Each motor of a small flying toy sits in a holder that is open below. This piece closes the holder, backs the motor and hides its leads. Four per craft make 400,000 a year.

Datum: the motor's axis, z up, motor end at z 10.7; mm.

- The motor is Ø7. Its two Ø0.6 leads leave the end cap sideways toward -x and rise to the arm.
- The holder starts at z 17.3, Ø8.8 there and Ø8.6 higher up. An arm 4.2 wide leaves it toward -x, underside at z 17.3.
- Two catches on the holder, at ±y, are 2 wide and 10 across. Their upper ledges lie at z 20.8.
- Landing on it pushes it up with 6 N.
- The motor sheds 0.8 W into air moving down along it.
- The lowest motor ends 4.4 above the floor; keep 3 free.
- Walls: 0.7 at least.
- It goes on by hand, from below.

Snapping over two catches takes a plastic that stretches and recovers, so the cup is injection moulded PP with 0.75 mm walls.

Its closed floor carries the 6 N of a landing straight into the motor's end, not into the catches. At 0.75 mm thick it leaves 3.65 mm under the lowest motor.

Above the floor a seat of 6.91 mm grips the end cap over 1.5 mm. The cup then widens to a 9.15 mm bore round the holder. The catches overlap this bore by 0.43 mm a side and spring into windows with 0.25 mm of play. A pad thickens the wall by 0.3 mm at each window.

A chase toward the arm, 2.6 mm wide inside at its top, takes both leads, and above it the wall is open for the arm. Below each window a vent of 6 by 4.8 mm bares the can between seat and holder, where the air leaves. The tool forms the cup mouth up, with a slide at each side.

The part in FreeCAD (millimetres):

```python
"""Motor cup. It snaps over the socket from below, backs the motor with its closed floor and hides the leads; the arm lies toward -x."""

import math
import FreeCAD as App
import Part
from FreeCAD import Vector

DRAFT = 1
SEAM_Z = 17.3
ARM_W = 4.2
CROWN_Z = 27.5
NUB_Z = 20.8
NUB_W = 2
NUB_H = 1.6
CUP_TOP, CUP_BORE, CUP_WALL, CHASE_R, CHASE_W = 25.2, 9.15, 0.75, 5.9, 2.4
CUP_SEAT, CUP_GRIP, LATCH_PLAY = 1.5, 0.09, 0.25
CUP_VENT = (6, 4.8)
MOTOR_D = 7
MOTOR_L = 16
MOTOR_TOP = CROWN_Z - 0.8
CUP_FLOOR = MOTOR_TOP - MOTOR_L


def tan(degrees):
    return math.tan(math.radians(degrees))


def both_sides(*shapes):
    return [s for shape in shapes for s in (shape, shape.mirror(Vector(0, 0, 0), Vector(0, 1, 0)))]


def turned(outline):
    """A body of revolution from its half outline (r, z)."""
    points = [Vector(r, 0, z) for r, z in outline]
    face = Part.Face(Part.makePolygon(points + points[:1]))
    return face.revolve(Vector(0, 0, 0), Vector(0, 0, 1), 360)


def rectangle(x0, x1, y0, y1, z, r=0):
    """A rectangular wire at height z, with corners of radius r."""
    if not r:
        points = [Vector(x0, y0, z), Vector(x1, y0, z), Vector(x1, y1, z), Vector(x0, y1, z)]
        return Part.makePolygon(points + points[:1])
    corners = [(x1 - r, y1 - r, 0), (x0 + r, y1 - r, 90), (x0 + r, y0 + r, 180), (x1 - r, y0 + r, 270)]
    arcs = [Part.makeCircle(r, Vector(x, y, z), Vector(0, 0, 1), a, a + 90) for x, y, a in corners]
    edges = []
    for arc, following in zip(arcs, arcs[1:] + arcs[:1]):
        edges += [arc, Part.makeLine(arc.Vertexes[-1].Point, following.Vertexes[0].Point)]
    return Part.Wire(edges)


def block(x0, x1, y0, y1, z0, z1, draft=0, r=0):
    """A block of the given plan at z0, narrowing toward z1, with corners of radius r."""
    lean = abs(z1 - z0) * tan(draft)
    start = rectangle(x0, x1, y0, y1, z0, r)
    end = rectangle(x0 + lean, x1 - lean, y0 + lean, y1 - lean, z1, r - lean if r else 0)
    return Part.makeLoft([start, end], True, True)


def cup_room():
    """Its seat grips the end cap of the motor; the leads rise in the chase"""
    r, seat, top = CUP_BORE / 2, (MOTOR_D - CUP_GRIP) / 2, CUP_FLOOR + CUP_SEAT
    bore = turned([(0, CUP_FLOOR), (seat, CUP_FLOOR), (seat, top), (r - 0.13, top + 1.5), (r, CUP_TOP - 0.5), (r + 0.25, CUP_TOP), (0, CUP_TOP)])
    chase = block(-CHASE_R - 0.1, 0, -CHASE_W / 2 - 0.1, CHASE_W / 2 + 0.1, SEAM_Z, CUP_FLOOR, DRAFT / 1.5)
    arm = block(-CHASE_R - 2, 0, -ARM_W / 2 - 0.1, ARM_W / 2 + 0.1, SEAM_Z, CUP_TOP, -DRAFT)
    return bore.fuse(chase).fuse(arm).removeSplitter()


def cup_windows(reach):
    """The window for the barb, and the vent below it, which bares the can from the seat up to the socket."""
    (wide, high), sill = CUP_VENT, CUP_FLOOR + CUP_SEAT + 0.2
    return [block(-NUB_W / 2 - 0.3, NUB_W / 2 + 0.3, MOTOR_D / 2, reach, NUB_Z - NUB_H - 0.5, NUB_Z + LATCH_PLAY),
            block(-wide / 2, wide / 2, CHASE_W / 2 + 0.4, reach, sill, sill + high)]


r, tail, low, top = CUP_BORE / 2 + CUP_WALL, MOTOR_D / 2 + CUP_WALL, CUP_FLOOR - CUP_WALL, CUP_FLOOR + CUP_SEAT
part = turned([(0, low), (tail - 0.5, low), (tail, low + 0.5), (tail + 0.03, top - 0.3), (r - 0.13, top + 1.2), (r, CUP_TOP), (0, CUP_TOP)])
part = part.fuse(block(-CHASE_R - 0.1 - CUP_WALL, 0, -CHASE_W / 2 - 0.1 - CUP_WALL, CHASE_W / 2 + 0.1 + CUP_WALL, SEAM_Z, low, DRAFT / 1.5, 0.6))
part = part.fuse(block(-NUB_W, NUB_W, -r - 0.3, r + 0.3, CUP_TOP, NUB_Z - NUB_H - 1.5, DRAFT)).removeSplitter()
part = part.cut(cup_room())
for window in both_sides(*cup_windows(r + 1)):
    part = part.cut(window)

result = part.removeSplitter()
Part.show(result)
```
